Tools of up to 62 kg ride on this table, the carriage top of an air-driven shuttle (800 a year). From mid-length (x), the base's front (y) and its underside (z), it sits on two ball blocks, 42 mm wide and 66.5 long, centred at x ±42, y 48, tops at z 48, each with M5 threads on 32 × 32 mm. Tools need four M6 threads on 100 × 70 mm centred at y 42, and 6 mm dowels at x 0, y 7 and 77; they overhang a cylinder whose top is at z 56.5. End covers screw on at M4 (y 7, z 51.5) and M5 (y 76, z 35 and 50), must enclose a 157.7 mm slider with 0.3 mm play, and bring in 1,005 N. Below lie a deck at z 21 and a front rib to z 30; behind, the slider's screws begin at y 83. A 12 × 20 mm magnet lies lengthwise at y 11.

Length comes from the slider: 157.7 mm plus 0.3 mm play makes 158. The section is the same all along, so the table is sawn from a 6063-T6 extrusion, milled, drilled and hard anodised.

The top is at z 58, which carries an overhanging tool 1.5 mm over the cylinder. Above the blocks the plate is 10 mm thick, enough to sink the M5 heads and leave 4.7 mm under them. A deep skirt in front and a leg behind stiffen it, and they put 26 and 34 mm of metal where the tool threads go, so M6 can be 13 mm deep.

The leg's inner face, at y 69, is milled as the stop that lines up both blocks. The skirt ends 2 mm above the rib and the leg 3 mm above the deck. One dowel has a round hole and the other a slot, so small errors in a tool's dowel spacing don't jam it. The magnet's pocket opens downward in the skirt.

The part in CadQuery (millimetres):

```python
"""Table."""

from math import radians, tan
import cadquery as cq

HEIGHT = 58
LEAD_IN = 0.3  # chamfer at the mouths of holes
RAIL_Y = 48
RAIL_Z = 20
BLOCK_W = 42
BLOCK_HOLES = 32
BLOCK_TOP, BLOCK_XS = RAIL_Z + 28, (-42, 42)
TABLE_L, TABLE_W, TABLE_FRONT = 158, 80.3, 1.8
TABLE_REAR = TABLE_FRONT + TABLE_W
SKIRT_Y, SKIRT_Z = RAIL_Y - BLOCK_W / 2 - 1, 32
LEG_Y, LEG_Z = RAIL_Y + BLOCK_W / 2, 24  # the leg is the blocks' datum
LOAD_Y, LOAD_PATTERN, LOAD_DEPTH = 42, (100, 70), 13
LOAD_YS = (LOAD_Y - LOAD_PATTERN[1] / 2, LOAD_Y + LOAD_PATTERN[1] / 2)
LOAD_PLACES = [(s * LOAD_PATTERN[0] / 2, y) for s in (-1, 1) for y in LOAD_YS]
DOWEL_D, DOWEL_DEPTH, DOWEL_SLOT_L, DOWEL_SLOT_W = 6, 8, 9, 6.04
BLOCK_PLACES = [(x + s * BLOCK_HOLES / 2, RAIL_Y + t * BLOCK_HOLES / 2) for x in BLOCK_XS for s in (-1, 1) for t in (-1, 1)]
TABLE_MAGNET_Y = 11
TABLE_MAGNET_POCKET, TABLE_MAGNET_DEPTH = (27, 12.1, 4.1), 12.2  # length, width, corner radius
COVER_FRONT_SCREW, COVER_REAR_SCREWS = (7, 51.5), [(76, 50), (76, 35)]
DOWN = (0, 0, -1)
PITCH = {2.5: 0.45, 3: 0.5, 4: 0.7, 5: 0.8, 6: 1, 8: 1.25}  # ISO coarse
CLEARANCE = {3: 3.4, 4: 4.5, 5: 5.5, 6: 6.6, 8: 9}
CAP_BORE = {4: (8, 4.2), 5: (9.5, 5.3), 6: (11, 6.5)}  # counterbores for ISO 4762 heads


class Holes:
    """Like holes: where their mouths lie, the way they run, and their steps, each measured from the mouth."""

    def __init__(
        self,
        places,
        along,
        d,
        depth,
        end="point",  # or "through"
        bore=(),  # counterbore: d, depth
        thread=(),  # d, pitch, depth
        ream=(),  # d, depth
        lead=LEAD_IN,
    ):
        self.places, self.along = places, along
        self.d, self.depth, self.end = d, depth, end
        self.bore, self.thread, self.ream, self.lead = bore, thread, ream, lead


def tapped(places, along, d, depth):
    return Holes(places, along, round(d - PITCH[d] + 0.01, 1), depth + 4 * PITCH[d], thread=(d, PITCH[d], depth))


def reamed(places, along, d, depth):
    return Holes(places, along, d - 0.2, depth + 1, ream=(d, depth))


def cleared(places, along, d, depth):
    return Holes(places, along, CLEARANCE[d], depth, "through", CAP_BORE[d])


def drill(part, *groups):
    """Cuts groups of holes out of the part."""
    for h in groups:
        steps = [(s[0] / 2, s[-1]) for s in (h.bore, h.thread, h.ream, (h.d, h.depth)) if s]
        z = h.lead
        outline = [(0, 0), (steps[0][0] + h.lead, 0)]
        for r, to in steps:
            outline += [(r, z), (r, to)]
            z = to
        outline.append((0, z + (r * tan(radians(31)) if h.end == "point" else 0)))
        tool = cq.Workplane("XZ").polyline(outline).close().revolve(360, (0, 0), (0, 1)).val()
        for p in h.places:
            part = part.cut(cq.Workplane(obj=tool.moved(cq.Plane(origin=p, normal=h.along).location)))
    return part


TABLE_HOLES = {
    "load holes": tapped([(x, y, HEIGHT) for x, y in LOAD_PLACES], DOWN, 6, LOAD_DEPTH),
    "dowel hole": reamed([(0, LOAD_YS[1], HEIGHT)], DOWN, DOWEL_D, DOWEL_DEPTH),
    "block screws": cleared([(x, y, HEIGHT) for x, y in BLOCK_PLACES], DOWN, 5, HEIGHT - BLOCK_TOP),
}
TABLE_END_HOLES = [tapped([(s * TABLE_L / 2, y, z) for y, z in places], (-s, 0, 0), d, depth)
                   for s in (-1, 1) for places, d, depth in (([COVER_FRONT_SCREW], 4, 11), (COVER_REAR_SCREWS, 5, 16))]

TABLE_SECTION = [(TABLE_FRONT, SKIRT_Z), (SKIRT_Y, SKIRT_Z), (SKIRT_Y, BLOCK_TOP), (LEG_Y, BLOCK_TOP), (LEG_Y, LEG_Z), (TABLE_REAR, LEG_Z), (TABLE_REAR, HEIGHT), (TABLE_FRONT, HEIGHT)]

table = cq.Workplane("YZ").polyline(TABLE_SECTION).close().extrude(TABLE_L / 2, both=True)

dowel_slot = (
    cq.Workplane("XY", origin=(0, LOAD_YS[0], HEIGHT))
    .slot2D(DOWEL_SLOT_L, DOWEL_SLOT_W, 90)
    .extrude(-DOWEL_DEPTH)
)

pocket_l, pocket_w, pocket_r = TABLE_MAGNET_POCKET
magnet_pocket = (
    cq.Workplane("XY", origin=(0, TABLE_MAGNET_Y, SKIRT_Z))
    .rect(pocket_l, pocket_w)
    .extrude(TABLE_MAGNET_DEPTH)
    .edges("|Z")
    .fillet(pocket_r)
)

table = table.cut(dowel_slot).cut(magnet_pocket)
result = drill(table, *TABLE_HOLES.values(), *TABLE_END_HOLES)
```
